When a servo motor's holding brake is off, a coil pulls this plate back by 0.1 mm; when the current stops, six springs on a 45 mm circle press it on a friction disc with 200 N. The magnet facing it is 51 mm across, with an inner pole from 16.5 to 26 mm and an outer one from 39 mm to its rim, and the disc's rubbing band runs from 32 to 40 mm. The plate slides along three 4.4 mm steel spacers on the 45 mm circle, 120° apart, which take its share of the torque, up to 1.4 N·m, with no more than 0.3° of play; a 14 mm shaft turns through the middle, and 20,000 plates are needed a year.

The plate must carry flux, stay flat and slide freely. Low-carbon DC01 does the first and blanks cleanly from strip; both faces are then ground.

The flux from the inner pole, 317 mm² of face, spreads outward through the plate at 26 mm diameter. A thickness of 3.9 mm gives π × 26 × 3.9 = 319 mm² there, so the plate matches the pole. Outside and bore copy the magnet, 51 and 16.5 mm.

Three 4.5 mm holes run on the spacers. Their 0.1 mm of play at 22.5 mm radius is 0.25°, inside the limit, and reaming holds it. The holes leave only 0.75 mm to the rim, which punching would bulge, so they are drilled before reaming. The load there is small: 1.4 N·m at 22.5 mm is 62 N, about 21 N a spacer. Nickel plating protects the faces.

CAD program (build123d, mm):

```python
"""Armature."""

import math
from build123d import *

BRAKE_D = 51
BRAKE_BORE = 16.5
BRAKE_PCD = 45
ARMATURE_T = 3.9
ARMATURE_HOLE = 4.5


def polar(radius, angle):
    return radius * math.cos(math.radians(angle)), radius * math.sin(math.radians(angle))


def circle_of(radius, count, start=0):
    return [polar(radius, start + 360 * k / count) for k in range(count)]


SPACERS = circle_of(BRAKE_PCD / 2, 3, 90)

with BuildPart() as armature:
    with BuildSketch():
        Circle(BRAKE_D / 2)
        Circle(BRAKE_BORE / 2, mode=Mode.SUBTRACT)
        with Locations(*SPACERS):  # the spacers take its torque
            Circle(ARMATURE_HOLE / 2, mode=Mode.SUBTRACT)
    extrude(amount=ARMATURE_T)

result = armature.part
```
